- Centres two aluminium castings of a robot's forearm on each other.
- Datum: the plane where their flat faces meet. Each casting has a bored seat of 78 mm, 5 mm deep, with a small lead-in.
- Screws and a pin elsewhere clamp the joint and fix its angle. This part only sets the centre, and must never keep the faces apart.
- The opening through both castings is 72 mm. A tube and loose wires pass through it and need all of it.
- Side load is up to 1.3 kN, if the screws should slip.
- The joint is opened for repairs and must go together again by hand.
- Indoors, with some condensation after cold transport.
- 100 a year.

A loose ring lets both castings have the same plain bored seat, so neither needs a turned spigot. With 72 mm to stay free inside a 78 mm seat, the wall can only be 3 mm. I therefore take C45 steel, about three times as stiff as aluminium, turned from tube and zinc-plated against condensation.

The outside is 77.96 mm, 0.04 mm smaller than the seats, so it slides in by hand and still centres the joint closely. The length is 9.8 mm where the two seats offer 10, which means the castings' faces always meet first.

All edges have 0.5 mm chamfers. They help the ring to enter and leave nothing sharp beside the wires. At 1.3 kN the pressure in a seat is only about 4 MPa, so the short engagement is enough.

The part in CadQuery (millimetres):

```python
"""Joint ring."""

import cadquery as cq

PLAY = 0.04
LEAD_IN = 0.5
JOINT_PILOT = 78
JOINT_BORE = 72

result = (
    cq.Workplane("XY", origin=(0, 0, -4.9))
    .circle((JOINT_PILOT - PLAY) / 2)
    .circle(JOINT_BORE / 2)
    .extrude(2 * 4.9)
    .faces("<Z or >Z")
    .edges()
    .chamfer(LEAD_IN)
)
```
